- Keeps tools and fingers off the live links of a ten-cell, 12 V battery pack in a satellite. It lies on the pack's flat cover, 150 by 104 mm, and is glued to it.
- Datum: the cover's middle.
- To be covered: ten round windows over the cells, which reach 65.3 mm along x and 43.4 mm along y. The links lie below the cover's face.
- To be left free: four screw heads, 5.5 mm across, at (±34.5, ±10); a socket flange, 22 mm across, at (62, -38); a 6 mm lead hole at (68, -18); and a fuse that begins at x = 68.
- Two 1.5 mm wires rise from the pack at (34.5, -29.9) and (-44.5, 29.9).
- 12 a year, for vacuum.

A dropped spanner across these cells would draw a heavy current, so the guard must insulate; it carries no load. PET film 0.5 mm thick does that and lies flat on the cover. The screw heads pass through it and clamp nothing, so a low-outgassing glue holds it down.

At 134 by 92 mm it laps the outermost windows by about 2 mm all round and stops 1 mm short of the fuse. The screw heads get 6.5 mm holes, and the wires 3 mm holes, small enough to keep a tool out. The socket and the lead hole fall at the edge, so their 24 and 8 mm clearances become bites out of the outline.

Laser cutting makes outline and holes in one pass, without a die for a dozen pieces.

The part in build123d (millimetres):

```python
"""Battery guard. Covers the links and the cells' tops."""

import math
from build123d import *

def sin(degrees):
    return math.sin(math.radians(degrees))


def corners(x, y):
    """The four points at plus and minus x and y."""
    return [(x, y), (-x, y), (-x, -y), (x, -y)]


CAP_HEAD = {3: (5.5, 2.5), 4: (7, 3), 5: (8.5, 4), 6: (10, 5), 8: (13, 6), 10: (16, 8)}  # ISO 4762: head, key
SOCKET_FLANGE = 22
UNIT_CORNER = 4
CELL_PITCH = 34.5
MINUS_POST = 10
CELL_ROW = CELL_PITCH * sin(60)
CELL_CHAIN = [(k * CELL_PITCH, -CELL_ROW) for k in (1, 0, -1)] + [(k * CELL_PITCH, 0) for k in (-1.5, -0.5, 0.5, 1.5)] + [(k * CELL_PITCH, CELL_ROW) for k in (1, 0, -1)]
TIE_SCREWS = corners(CELL_PITCH, CELL_ROW / 3)
PACK_SOCKET = (62, -38)
PACK_LEAD = (68, -18)
GUARD = (134, 92, 0.5)
UP = (Align.CENTER, Align.CENTER, Align.MIN)
HERE = Location()


def boss(spots, d, z0, z1, at=HERE, mode=Mode.ADD):
    with Locations(*[at * Pos(x, y, z0) for x, y in spots]):
        Cylinder(d / 2, z1 - z0, align=UP, mode=mode)


def bore(spots, d, z0, z1, at=HERE):
    boss(spots, d, z0, z1, at, Mode.SUBTRACT)


def slab(length, width, corner, z0, z1, mode=Mode.ADD):
    with BuildSketch(Plane.XY.offset(z0)) as sketch:
        RectangleRounded(length, width, corner)
    extrude(sketch.sketch, z1 - z0, mode=mode)


with BuildPart() as part:
    slab(*GUARD[:2], UNIT_CORNER, 0, GUARD[2])
    bore(TIE_SCREWS, CAP_HEAD[3][0] + 1, 0, GUARD[2])
    bore([CELL_CHAIN[0], (CELL_CHAIN[-1][0] - MINUS_POST, CELL_CHAIN[-1][1])], 3, 0, GUARD[2])
    bore([PACK_LEAD], 8, 0, GUARD[2])
    bore([PACK_SOCKET], SOCKET_FLANGE + 2, 0, GUARD[2])

result = part.part
```
